Two streamwise ribs, 55 mm either side of a flying wing's centreline, carry its fan. Positions: y aft of the apex / z above ground, mm.

- Wing outline, corners with radii: 38/181 R18, 13/199 R11, 40/223 R60, 66/234 R95, 98/240 R160, 136/241 R160, 180/238 R210, 234/229 R220, 292/217 R200, 359/199 R270, 571/133; underside straight.
- Leading-edge sheet: 0.8 mm, flush with that outline, back to y 55 on top and y 56 below; step the rib in for it.
- Box spar, swept back 20°, passes through: y 85–189 at the middle of the rib's thickness, z 182–229.
- 3 mm cross walls at y 295 and 405 rise 27 above the underside; halve them into the rib.
- 2 mm shelf: y 242–290, z 201.
- Cables: 22 mm way at 69/216; bundles near 218/187 and 273/188.
- Fan: 0.37 kg, centre at y 620, on 3 mm tabs glued inboard, y 505–640, z 131–187.
- Landing: 14 g, shared by both ribs.

Four a year.

At 14 g the fan weighs 51 N, so each rib carries 25.5 N, 215 mm behind the rear wall: 5.5 N m. The weakest section is at that wall, where the halving slot leaves about 24 mm of height. In 3 mm plywood that is 3 × 24² / 6 = 288 mm³ and 19 MPa, which plywood bears well. Cedar would risk splitting from the slot, so I don't use it here.

The rib follows the wing's outline to y 560. From y 454 a fin grows out of it and ends at y 578, 50 mm high, so that the fan's tab gets a large glue area beyond the wing's thin tail.

The wall slots open downward and take half of the walls' height. The spar's window is closed all round. The cables have rounded openings, and triangular holes lighten only the part between the walls, where the rib is deeper than behind them. One laser-cut outline holds all of this and serves both sides.

CAD program (build123d, mm):

```python
"""Pylon rib."""

from functools import cache
from math import acos, cos, radians, sin, tan
from build123d import *

HALF_SPAN = 1500
ROOT_X = 255
ROOT_CHORD, TIP_CHORD = 556, 385
SWEEP = 21
APEX_Z = 200
SECTION = [(ROOT_CHORD, -69, TIP_CHORD, 0), (17, -19, 11, 18), (-8, -1, -6, 11), (19, 23, 17, 60), (45, 34, 51, 95), (76, 40, 87, 160), (115, 41.5, 116, 160),
           (160, 37.5, 138, 210), (215, 29, 155, 220), (275, 16.5, 170, 200), (344, -2, 184, 270), (ROOT_CHORD, -68, TIP_CHORD, 0)]
WASHOUT = 6
CREASE = [(330, 672), (HALF_SPAN, 621)]
GLUE = 0.05
NOSE_T = 0.8
NOSE_LAP_TOP, NOSE_LAP_BOTTOM = 5, 12  # the film laps the leading-edge sheet
RIB_T, THIN_T, RIM, STRUT = 3, 2, 6, 5
PYLON_X = 55
TAIL_T = 2.3
SPAR_SWEEP, SPAR_Y, SPAR_Z = 20, 117, 205.5
SPAR_WIDTH, SPAR_DEPTH = (98, 68), (47, 30)  # at the root joint and at the tip
STUB_X = 325
BAY_Y, BAY_DEPTH, NOTCH_Y = (295, 405), 27, 451  # payload bay's walls, and the wall ahead of the fan
SHELF_Y = (242, 290)
SHELF_Z = 201
PACK_WAY = (69, 216, 22)
RADIO_WAY_Y = 273
X, Y, Z = Vector(1, 0, 0), Vector(0, 1, 0), Vector(0, 0, 1)


def station(x):
    return Plane((x, 0, 0), Y, X)


def frame_at(y):
    return Plane((0, y, 0), X, -Y)


def upright(a, b):
    """Upright plane through two points of the plan, a inboard of b; it faces aft."""
    return Plane((a[0], a[1], 0), z_dir=(a[1] - b[1], b[0] - a[0], 0))


def meet(*planes):
    (a, b, c), d = [p.z_dir for p in planes], [p.z_dir.dot(p.origin) for p in planes]
    return (b.cross(c) * d[0] + c.cross(a) * d[1] + a.cross(b) * d[2]) / a.dot(b.cross(c))


def above(plane, x, y):
    return meet(plane, station(x), frame_at(y))


def local(on, point):
    return tuple(on.to_local_coords(point))[:2]


def tilted(plane, point, line, angle):
    """The plane turned about a line in it; about a line that runs outboard, its aft side rises."""
    return Plane(point, line, plane.z_dir.rotate(Axis((0, 0, 0), line), angle))


def tip_height(k, nose=2):
    if k == nose:
        return SECTION[k][1]
    near = k + (1 if k < nose else -1)
    (y0, z0, tip0, _), (y1, z1, tip1, _) = SECTION[near], SECTION[k]
    return tip_height(near) + (tip1 - tip0) * (z1 - z0) / (y1 - y0)


CORNERS, RADII = [Vector(0, y, APEX_Z + z) for y, z, _, _ in SECTION], [row[3] for row in SECTION]
RULES = [(Vector(HALF_SPAN, HALF_SPAN * tan(radians(SWEEP)) + row[2], APEX_Z + tip_height(k)) - CORNERS[k]).normalized() for k, row in enumerate(SECTION)]
FACETS = [Plane(a, rule, rule.cross(b - a)) for a, b, rule in zip(CORNERS, CORNERS[1:], RULES)]
BOTTOM, TOP = FACETS[0], FACETS[-1]
BELLY = tilted(BOTTOM, above(BOTTOM, *CREASE[0]), above(BOTTOM, *CREASE[1]) - above(BOTTOM, *CREASE[0]), WASHOUT)
CREST = range(4, len(FACETS))  # the corners behind the leading-edge sheet
TAIL = upright(*[tuple(meet(TOP, BOTTOM.offset(-TAIL_T), station(x))) for x in (0, STUB_X)])


def turn_of(corner):
    return acos(FACETS[corner - 1].z_dir.dot(FACETS[corner].z_dir))


def seam(corner, facet, lap):
    """Plane square to a facet, lap beyond the end of that corner's radius; it faces away from the corner."""
    way = FACETS[facet].y_dir * (1 if facet == corner else -1)
    way = (way - RULES[corner] * way.dot(RULES[corner])).normalized()
    return Plane(CORNERS[corner] + way * (RADII[corner] * tan(turn_of(corner) / 2) + lap), z_dir=way)


NOSE_TOP, NOSE_BOTTOM = seam(3, 3, NOSE_LAP_TOP), seam(1, 0, NOSE_LAP_BOTTOM)
ALONG = Vector(cos(radians(SPAR_SWEEP)), sin(radians(SPAR_SWEEP)), 0)
AFT = Z.cross(ALONG)


def on_spar(a, aft=0, up=0):
    return Vector(0, SPAR_Y, SPAR_Z) + ALONG * a + AFT * aft + Z * up


@cache
def spar(section):
    """Outer faces of the box: front, rear, top, bottom. It is parallel in the centre and tapers in the panels."""
    a0, a1, faces = ROOT_X / ALONG.X, HALF_SPAN / ALONG.X, []
    for way, (root, tip) in ((-AFT, SPAR_WIDTH), (AFT, SPAR_WIDTH), (Z, SPAR_DEPTH), (-Z, SPAR_DEPTH)):
        taper = 0 if section == "centre" else (root - tip) / 2 / (a1 - a0)
        faces.append(Plane(on_spar(a0) + way * root / 2, ALONG - way * taper, way + ALONG * taper))
    return faces


def inset(bound, on, t):
    """A square-cut edge on a sheet t thick clears a slanted bound at the nearer of its two faces."""
    return bound.offset(-abs(bound.z_dir.dot(on.z_dir)) * t / 2)


def region(on, t, *bounds):
    """Corners of what lies within the bounds, for a sheet t thick on that plane; with -t, of a hole that clears them."""
    points = [(-3000, -3000), (3000, -3000), (3000, 3000), (-3000, 3000)]
    for bound in (inset(b, on, t) for b in bounds):
        n = bound.z_dir
        out = [n.dot(on.x_dir) * u + n.dot(on.y_dir) * v + n.dot(on.origin - bound.origin) for u, v in points]
        kept = []
        for p, q, a, b in zip(points, points[1:] + points[:1], out, out[1:] + out[:1]):
            kept += [p] * (a <= 0)
            if a * b < 0:
                kept.append((p[0] + (q[0] - p[0]) * a / (a - b), p[1] + (q[1] - p[1]) * a / (a - b)))
        points = kept
    return points


def corner_of(on, t, a, b):
    return local(on, meet(on, inset(a, on, t), inset(b, on, t)))


def height(on, t, u, *bounds):
    """Height of the lowest of the bounds at u on an upright sheet."""
    plumb = Plane(on.origin + on.x_dir * u, z_dir=on.x_dir)
    return min(local(on, meet(on, plumb, inset(b, on, t)))[1] for b in bounds)


def shape(corners, radius=0):
    """Face within straight lines; a corner is (u, v) or (u, v, its own radius)."""
    points, ends, edges = [Vector(c[0], c[1]) for c in corners], [], []
    for k, (p, c) in enumerate(zip(points, corners)):
        r = c[2] if len(c) > 2 else radius
        a, b = (points[k - 1] - p).normalized(), (points[(k + 1) % len(points)] - p).normalized()
        half = acos(max(-1, a.dot(b))) / 2
        ends.append((p + a * r / tan(half), p + (a + b).normalized() * (r / sin(half) - r), p + b * r / tan(half)) if r else (p,))
    for here, there in zip(ends, ends[1:] + ends[:1]):
        edges += [Edge.make_three_point_arc(*here)] if len(here) == 3 else []
        edges.append(Edge.make_line(here[-1], there[0]))
    face = Face(Wire(edges))
    return face if face.normal_at().Z > 0 else -face


def window(u0, u1, v0, v1, radius=0):
    return shape([(u0, v0), (u1, v0), (u1, v1), (u0, v1)], radius)


def centred(u, v, w, h, radius=0):
    return window(u - w / 2, u + w / 2, v - h / 2, v + h / 2, radius)


def disc(u, v, d):
    return Face(Wire.make_circle(d / 2, Plane((u, v, 0))))


def plate(t, outline, holes=(), lugs=(), within=None):
    """A flat piece, t thick about z = 0: its outline trimmed to within, plus lugs, less holes."""
    with BuildPart() as piece:
        with BuildSketch(Plane.XY.offset(-t / 2)):
            add(outline)
            if within:
                add(shape(within), mode=Mode.INTERSECT)
            for lug in lugs:
                add(lug)
            if holes:
                add(list(holes), mode=Mode.SUBTRACT)
        extrude(amount=t)
    return piece.part


def rounding(on, t, corner, out=0):
    """One corner of the wing's section where a rib cuts it, with the radius that it has there."""
    a, b, rule = FACETS[corner - 1].offset(out), FACETS[corner].offset(out), RULES[corner]
    legs = [w - rule * (w.dot(on.z_dir) / rule.dot(on.z_dir)) for w in (a.z_dir.cross(rule), b.z_dir.cross(rule))]
    reach = (RADII[corner] + out) * tan(turn_of(corner) / 2) * max(w.length for w in legs)
    return *corner_of(on, t, a, b), reach / tan(radians(legs[0].get_angle(legs[1])) / 2)


def aerofoil(on, t):
    """A rib's whole outline, stepped in at the nose for the leading-edge sheet."""
    sunk, low, high = -NOSE_T - GLUE, NOSE_BOTTOM.offset(0.3), NOSE_TOP.offset(0.3)
    return shape([corner_of(on, t, BOTTOM, TAIL), corner_of(on, t, BOTTOM, -low), corner_of(on, t, BOTTOM.offset(sunk), -low),
                  *[rounding(on, t, k, sunk) for k in (1, 2, 3)],
                  corner_of(on, t, FACETS[3].offset(sunk), -high), corner_of(on, t, FACETS[3], -high),
                  *[rounding(on, t, k) for k in CREST], corner_of(on, t, TOP, TAIL)])


def under(on, t, u):
    return max(height(on, t, u, face) for face in (BOTTOM, BELLY))


def over(on, t, u):
    return height(on, t, u, *FACETS[2:])


def spar_window(on, t, section, play=GLUE):
    return region(on, -t, *[face.offset(play) for face in spar(section)])


def truss(on, t, u0, u1):
    """Triangular lightening holes between u0 and u1, as far aft as the rib is deep enough."""
    rim = RIM - STRUT / 2
    while over(on, t, u1) - under(on, t, u1) < 2 * RIM + 9:
        u1 -= 4
    if u1 - u0 < 30:
        return []
    bays = max(1, round((u1 - u0) / 48))
    us = [u0 + (u1 - u0) * k / bays for k in range(bays + 1)]
    high, low = [(u, over(on, t, u) - rim - 1) for u in us], [(u, under(on, t, u) + rim) for u in us]
    nodes = [low[0], *[(high, low)[k % 2][k] for k in range(bays + 1)], (low, high)[bays % 2][bays]]
    holes = []
    for three in zip(nodes, nodes[1:], nodes[2:]):
        a, b, c = [Vector(*p) for p in three]
        sides = (b - c).length, (c - a).length, (a - b).length
        middle, inner = (a * sides[0] + b * sides[1] + c * sides[2]) / sum(sides), (b - a).cross(c - a).length / sum(sides)
        if inner > STRUT / 2 + 3:
            holes.append(shape([tuple(middle + (p - middle) * (1 - STRUT / 2 / inner))[:2] for p in (a, b, c)], 2))
    return holes


PYLON = station(PYLON_X)


def halving(x, y):
    """Height at which a bay wall and a rib are halved into each other."""
    return above(BOTTOM, x, y).Z + BAY_DEPTH / 2


def wall_slots(x):
    return [window(y - RIB_T / 2 - GLUE, y + RIB_T / 2 + GLUE, 100, halving(x, y)) for y in BAY_Y]


def shelf_slot():
    return window(SHELF_Y[0] - 0.1, SHELF_Y[1] + 0.1, SHELF_Z - THIN_T / 2, SHELF_Z - THIN_T / 2 + RIB_T)


def radio_way():
    """For the leads of the radio's supply, under the shelf."""
    return centred(RADIO_WAY_Y, 188, 24, 15, 4)


on, t = PYLON, RIB_T
fin = shape([(NOTCH_Y + 3, 160), (NOTCH_Y + 3, over(on, t, NOTCH_Y + 3) - 2), (558, 186, 10), (578, 184, 3), (578, 134, 3), (540, under(on, t, 540) + 0.5)])
holes = [shape(spar_window(on, t, "centre")), disc(*PACK_WAY), window(200, 236, 176, 198, 5), radio_way(), shelf_slot(), *wall_slots(PYLON_X),
         *truss(on, t, BAY_Y[0] + 10, BAY_Y[1] - 10)]

result = plate(t, aerofoil(on, t), holes, [fin], region(on, t, -frame_at(560)))
```
